A 480 V plug for hired pumps and wash-down machines must keep water out where it meets its socket's rim. This part closes that joint. Depths run back from the plug's mouth, radii from its axis.

- Plug side: a flange 70 mm across, with a lobe of 10 mm radius centred 30 mm below the axis. Its front face lies 40 mm deep at the shroud and slopes back 2.7° outward.
- Socket side: a flat rim of much the same outline, which stops 38 mm deep.
- It goes on from the front, over a 57.3 mm shroud and a round-ended key, 6 mm wide, that reaches 34.55 mm below the axis. It must stay on when unplugged.
- A 4 mm pip on the flange, centred 32.35 mm below the axis, ends 38 mm deep.
- A locking ring of 41.6 mm inside radius turns round it.
- Hand locking presses the joint with an estimated 230 N.
- IP67 when mated, outdoors, -30 to +60 °C.
- 30,000 a year.

The force is small for so wide a joint. On a flat sheet, 230 N over about 1,300 mm² gives only 0.18 MPa. I therefore put a raised lip on the sheet: 1 mm wide at its foot and about 202 mm long, it gets 230 N / 202 mm² = 1.1 MPa.

The lip stands 0.6 mm above a body 2.1 mm thick there. Flattened, the rubber is squeezed by 0.6 / 2.7 = 22%, and by 20% below the key, where the body is thicker. Whether 230 N does this fully is to be tested. The lip makes a detour round the key notch, so the sealing line is unbroken.

The back follows the flange's slope, which leaves the front flat for the rim. The hole is 56 mm and stretches 2.3% on the shroud, so no glue is needed. The notch that passes the key then drops over the pip, which keeps the lobe at the bottom.

Chloroprene stays elastic at -30 °C and stands weather. It is compression moulded and parted at the back, so no flash forms on the lip.

CAD program (CadQuery, mm):

```python
"""Face gasket. z = 0 lies 40 mm deep, where the flange's front face meets the shroud; z points to the plug's mouth, y up."""

import math

import cadquery as cq

SHROUD_R = 57.3 / 2
KEY_W = 6
KEY_H = 5.9
GASKET_T = 2
GASKET_BORE = 56
LIP_GAP, LIP_W, LIP_H, LIP_FLANK = 1.7, 1, 0.6, 30
FLANGE_T = 2.5
FLANGE_CONE = 0.6
FLANGE_R = 35
LOBE_R = 10
LOBE_Y = -30
RING_IN_R = 41.6
GASKET_SEAT = ((0, 0), (SHROUD_R, 0), (RING_IN_R, -FLANGE_CONE))  # coned as draft


def key_outline(z, r, grow=0):
    """A circle of radius r with the round-ended keyway at its -y side."""
    w = KEY_W / 2 + grow
    y = -math.sqrt(r**2 - w**2)
    end = -(SHROUD_R + KEY_H + grow)
    return (
        cq.Workplane("XY", origin=(0, 0, z))
        .moveTo(w, y)
        .threePointArc((0, r), (-w, y))
        .lineTo(-w, end + w)
        .threePointArc((0, end), (w, end + w))
        .close()
    )


def flange_plate(back, front):
    """A disc with a lobe, which follows the socket's rim round its keyway; its faces run through the points (r, z)."""
    lobe = cq.Workplane("XY").center(0, LOBE_Y).circle(LOBE_R).extrude(FLANGE_T + 1, both=True)
    profile = cq.Workplane("XZ").polyline([*back, *reversed(front)]).close()
    return (
        cq.Workplane("XY")
        .circle(FLANGE_R)
        .extrude(FLANGE_T + 1, both=True)
        .union(lobe)
        .edges("|Z")
        .edges("<Y")
        .fillet(4)
        .intersect(profile.revolve(360, (0, 0, 0), (0, 1, 0)))
    )


# follows the socket's rim
lip = (
    key_outline(GASKET_T, SHROUD_R + LIP_GAP + LIP_W, LIP_GAP + LIP_W)
    .extrude(LIP_H, taper=LIP_FLANK)
    .cut(key_outline(GASKET_T, SHROUD_R + LIP_GAP, LIP_GAP).extrude(LIP_H, taper=-LIP_FLANK))
)

gasket = (
    flange_plate(GASKET_SEAT, ((0, GASKET_T), (RING_IN_R, GASKET_T)))
    .cut(key_outline(0, GASKET_BORE / 2).extrude(GASKET_T, both=True))  # stretched on the shroud
    .union(lip)
)

result = gasket
```
